When a robot loses power, a pin drops beside the motor shaft and must catch a part that the shaft carries by friction. That part is wanted here.

- Shaft seat: 25 mm; the part turns on it when it slips.
- Friction linings press on both faces, out to 35 mm diameter. They pass up to 2.0 N m.
- Pin: 4 mm thick, parallel to the shaft, centre 26 mm from its axis.
- The pin's guide leaves a slot 2.5 mm high and open out to 29 mm radius.
- The pin must catch within 100° of shaft rotation.
- It may drop at 3,000 rpm. The part must take the blow again and again without bending for good.
- Dry, beside encoders: no loose burrs.
- 18,000 a year.

Four arms put a catch every 90°; three would leave 120°. More arms would narrow the gap that the pin has to drop through, and at 3,000 rpm a quarter turn already lasts only 5 ms.

The blow is the part's own spin energy, so it must be light: a 1 mm plate whose hub is no wider than the 35 mm linings. That leaves about 0.08 J. The arms taper to 2 mm at 28.5 mm radius, so they spring and soften the hit. I estimate 960 N at the pin. At the hub's edge an arm is 6.5 mm wide, so the stress is 960 × 8.5 / (6.5² / 6) = about 1,160 MPa. Only hardened spring steel takes that without a set; a blow test must confirm it. Blends of 5 mm ease the roots.

Blanking from ready-hardened strip avoids distortion from later heat treatment, and tumbling removes the burrs. The 25.2 mm hole lets the star slip freely.

The part in CadQuery (millimetres):

```python
"""Large brake star."""

import cadquery as cq

STAR_THICK, STAR_ARMS, STAR_END, STAR_CORNER, STAR_BLEND, STAR_PLAY = 1, 4, 2, 1, 5, 0.2  # hardened and tempered strip
PIN_D = 4

brake_seat = 25
pin_r, star_arm, washer_od = 26, 8.5, 35
star_tip = pin_r + PIN_D / 2 + 0.5


def star_outline():
    """A hub no wider than the friction washers, and tapered arms that spring when they strike the pin at top speed."""
    star = cq.Workplane("XY").circle(washer_od / 2).extrude(STAR_THICK)
    arm = (
        cq.Workplane("XY")
        .polyline([
            (brake_seat / 2, -star_arm / 2),
            (star_tip, -STAR_END / 2),
            (star_tip, STAR_END / 2),
            (brake_seat / 2, star_arm / 2),
        ])
        .close()
        .extrude(STAR_THICK)
    )
    for i in range(STAR_ARMS):
        star = star.union(arm.rotate((0, 0, 0), (0, 0, 1), i * 360 / STAR_ARMS))

    hub = cq.selectors.BoxSelector(
        (-washer_od / 2, -washer_od / 2, 0), (washer_od / 2, washer_od / 2, STAR_THICK)
    )
    star = star.edges("|Z").edges(hub).fillet(STAR_BLEND)
    return star.edges("|Z and (>X or <X or >Y or <Y)").fillet(STAR_CORNER)


result = star_outline().faces(">Z").workplane(origin=(0, 0, STAR_THICK)).hole(brake_seat + STAR_PLAY)
```
